- In a pellet dryer, hot air comes down a central pipe into a diffuser. This part is the diffuser's roof: it joins the pipe's socket to the slotted lower half and sheds the pellets that sink past it.
- Datum: the diffuser's axis, and the underside of the lower half's ring, with heights upward.
- Socket: an upright tube, 73.0 mm outside and 70.4 mm bore, standing on the part at 100 mm.
- Ring of the lower half: 220 mm outside, from 0 to 16 mm, with three tapped M4 holes at 8 mm height, 120° apart. The ring must come off for cleaning.
- Load: 550 mm of pellets above, about 135 N.
- Air and pellets up to 160 °C.
- To come out of the hopper it must pass a gap of 227 mm.
- 800 a year.

Everything about this part is round, and 800 a year is too few for a drawing tool, so I spin it from 0.91 mm stainless sheet. It needs no paint, which pellets would wear off into the resin.

A flat collar at the top, from 70.4 mm bore to about 82 mm, gives the socket a seat to be welded to. From there the wall falls at 50° to the waist, steep enough for pellets to slide off.

Below the slope a straight skirt laps 15 mm over the ring, with 0.3 mm of play all round so that the two halves part by hand. The skirt lies outside the ring, so sinking pellets pass the joint and are not led into it. Three 4.5 mm holes take the M4 screws. At 222 mm across, the hood passes the 227 mm gap.

The part in OpenSCAD (millimetres):

```openscad
// Diffuser hood. Sheds the pellets; its skirt laps over the ring of the lower cone.

$fn = 96;

G20 = 0.91;
CLEAR_4 = 4.5;  // clearance hole
SPUN_BEND = 4;
DIFFUSER_R = 110;
DIFFUSER_LAP = 16;
HOOD_TOP_R = 43;
HOOD_H = 100;
HOOD_PLAY = 0.3;
SOCKET_D = 73.025;
SOCKET_WALL = 1.3;

HOOD_R = DIFFUSER_R + HOOD_PLAY;  // inside the skirt
HOOD_BOTTOM = 1;
RUNOUT = 20;  // the section runs on past its ends before it is trimmed

// The space under the hood, grown by t, with its bends rounded.
module under_hood(t = 0) {
    offset(r = SPUN_BEND + t, $fn = 48)
        offset(delta = -SPUN_BEND)
            polygon([
                [-RUNOUT, -RUNOUT],
                [-RUNOUT, HOOD_H - G20],
                [HOOD_TOP_R, HOOD_H - G20],
                [HOOD_R, DIFFUSER_LAP + 3],
                [HOOD_R, -RUNOUT]
            ]);
}

// The section (r, z) of the sheet, from the socket to the foot of the skirt.
module hood_section() {
    intersection() {
        difference() {
            under_hood(G20);
            under_hood();
        }
        translate([SOCKET_D / 2 - SOCKET_WALL, HOOD_BOTTOM])
            square([HOOD_R, HOOD_H]);
    }
}

// Holes along the radius, to both sides of the wall.
module diffuser_screws(r, z, reach = 10) {
    for (k = [0 : 2])
        rotate(120 * k)
            translate([0, -r, z + DIFFUSER_LAP / 2])
                rotate([90, 0, 0])
                    cylinder(d = CLEAR_4, h = 2 * reach, center = true);
}

difference() {
    rotate_extrude($fn = 240) hood_section();
    diffuser_screws(DIFFUSER_R, 0);
}
```
